When the drawer of a plate imager is pushed in, a plug on it meets a socket on the box. Each half needs a holder, and one design should serve both.
- One holder stands on the drawer's flat floor, the other on the box's flat side wall. Datum for each is its mounting surface.
- The connector's axis lies 32 mm from that surface and parallel to it, along the drawer's travel.
- Plug and socket have 8 x 8 mm bodies and 12 x 12 mm bezels. They snap into a 1.5 mm panel and must float 0.3 mm each way to find each other.
- With the drawer shut, the two panel faces are 12 mm apart. Only the connectors may stand between them.
- Mating or parting takes about 10 N, an estimate to be tested.
- 400 a year, two in each instrument.

Floor and wall are both 32 mm from the connector's axis, so a single L-shaped bracket fits either place.

It is laser cut from 1.5 mm 5052 sheet, the thickness the connectors snap into, and folded once. The window is 8.6 mm square, which leaves the 8 mm body its 0.3 mm of float. The bracket is 16 mm wide and 41 mm high, so the 12 mm bezel bears on metal all round.

The 24 mm foot points away from the mating side, which keeps the space between the two halves clear. Two M3 screws, 8 mm apart, stop it from turning. The nearer one is 11 mm from the front face, well clear of the bend.

Mating bends the upright with 10 N x 32 mm = 320 N mm. At the fold the section modulus is 16 x 1.5² / 6 = 6 mm³, so the stress is 53 MPa. This sheet yields at about 190 MPa. The upright itself bends by about 0.35 mm, and the foot adds to that.

The part in CadQuery (millimetres):

```python
"""Link bracket."""

import cadquery as cq

CLEARANCE = {3: 3.4, 4: 4.5, 6: 6.6}
SHEET = 1.5

LINK_OFFSET, LINK_WINDOW = 32, 8.6  # plug and socket each float 0.3 in their windows
LINK_SCREWS = [(0, y) for y in (11, 19)]

# Sheet bent at an inside radius of one thickness
bracket = (
    cq.Workplane("YZ")
    .moveTo(24, 0)
    .lineTo(2 * SHEET, 0)
    .tangentArcPoint((0, 2 * SHEET), relative=False)
    .lineTo(0, LINK_OFFSET + 9)
    .lineTo(SHEET, LINK_OFFSET + 9)
    .lineTo(SHEET, 2 * SHEET)
    .tangentArcPoint((2 * SHEET, SHEET), relative=False)
    .lineTo(24, SHEET)
    .close()
    .extrude(16 / 2, both=True)
)

window = (
    cq.Workplane("XZ")
    .center(0, LINK_OFFSET)
    .rect(LINK_WINDOW, LINK_WINDOW)
    .extrude(-SHEET)
)

# Clearance holes under screw heads
screws = (
    cq.Workplane("XY")
    .pushPoints(LINK_SCREWS)
    .circle(CLEARANCE[3] / 2)
    .extrude(SHEET)
)

result = bracket.cut(window).cut(screws)
```
